- Holds one slot sensor beside a linear module's body, adjustable along the travel.
- Datum: the body's side face and the centreline of its T-slot, which takes M3 nuts.
- Sensor: rests on a level face 13.5 mm below the slot line. Its two M3 screws, 6 mm long through a 3 mm tab, are 7 mm apart across the travel, centred 10.75 mm out from the side face. It is 13.6 mm wide and 27.5 mm long with its pins, and may have to face either way.
- Above: the carriage passes 6 mm over the slot line, but the heads of its end cover screws only 4.35 mm, between 1.15 and 6.85 mm out from the side face. Its flag runs through the sensor's slot and hangs to 4 mm below the slot line.
- Below: heads of mounting screws reach up to 18 mm below the slot line, and the part must slide over them.
- Load: the sensor's 3 g and a tug on its cable. Dry workshop.
- Three per module: 6,000 a year.

At 6,000 a year a simple angle pays for a progressive die. It is 1.5 mm DC01, zinc plated, with one bend of 1.5 mm inside radius.

The upright leg lies on the body and ends 3 mm above the slot line, 3 mm under the carriage and 1.35 mm under the heads of its end cover screws. Two 3.4 mm holes, 45.5 mm apart, take the screws to the slot nuts and keep the bracket level.

The shelf reaches 18 mm out and is 52.5 mm long. Three pairs of threads let the sensor sit at either end, facing inward, or near the middle.

A 1.5 mm sheet holds only three turns of an M3 thread. The die therefore draws collars downward. They are 0.6 mm long, for 2.1 mm of thread or four turns, enough for a 3 g sensor. Longer ones of 1.3 mm, for 2.8 mm of thread, cannot be drawn: at 4.5 mm outside each takes about 13 mm³ of metal, and a 2.75 mm hole for a formed thread frees only 9 mm³. At 0.6 mm each takes 6 mm³. The collars pass 2.4 mm above the mounting screws. The sensor's screws reach 0.9 mm lower, 1.5 mm above them, and must be no longer than 6 mm.

The part in OpenSCAD (millimetres):

```openscad
// Sensor bracket, drawn in its place on the module: x runs along the travel,
// the body's side face is at y = -28.5 and the slot line at z = 57.5.

$fn = 96;

CLEAR_3 = 3.4;
TOP_Y = 28.5;
SLOT_Z = 57.5;
TABLE_Y = 38.5;
FLAG_T = 1.5;
BRACKET_L = 52.5;
BRACKET_T = 1.5;
BRACKET_Y = 46.5;
BRACKET_Z = 44;
BRACKET_TOP = 60.5;
BEND_R = 1.5;
COLLAR_H = 0.6;  // drawn from the metal of the hole, which gives no 1.3
BRACKET_SCREWS = [3.5, BRACKET_L - 3.5];
BRACKET_TAPS = [4, 23.5, BRACKET_L - 3.5];
SENSOR_Y = -TABLE_Y - FLAG_T / 2;
SENSOR_HOLES = [[0, -3.5], [0, 3.5]];
BRACKET_HOLES = [for (x = BRACKET_TAPS, p = SENSOR_HOLES) [x, SENSOR_Y + p[1]]];
eps = 0.01;

function arc(c, r, a0, a1, n = 24) =
    [for (i = [0 : n]) let (a = a0 + (a1 - a0) * i / n) c + r * [cos(a), sin(a)]];

// hole from the origin down
module drill(d, depth) {
    translate([0, 0, -depth - eps])
        cylinder(d = d, h = depth + 2 * eps);
}

module section() {
    bend = [-TOP_Y - BRACKET_T - BEND_R, BRACKET_Z + BEND_R];
    polygon(concat(
        [[-BRACKET_Y, BRACKET_Z - BRACKET_T]],
        arc(bend, BEND_R + BRACKET_T, -90, 0),
        [[-TOP_Y, BRACKET_TOP], [-TOP_Y - BRACKET_T, BRACKET_TOP]],
        arc(bend, BEND_R, 0, -90),
        [[-BRACKET_Y, BRACKET_Z]]
    ));
}

module bracket() {
    difference() {
        union() {
            rotate([90, 0, 90])
                linear_extrude(BRACKET_L)
                    section();
            // collars for the threads
            for (p = BRACKET_HOLES)
                translate([p[0], p[1], BRACKET_Z - BRACKET_T - COLLAR_H])
                    cylinder(d = 3 + BRACKET_T, h = BRACKET_T + COLLAR_H);
        }
        for (p = BRACKET_HOLES)
            translate([p[0], p[1], BRACKET_Z])
                drill(3, BRACKET_T + COLLAR_H);
        for (x = BRACKET_SCREWS)
            translate([x, -TOP_Y - BRACKET_T, SLOT_Z])
                rotate([90, 0, 0])
                    drill(CLEAR_3, BRACKET_T);
    }
}

bracket();
```
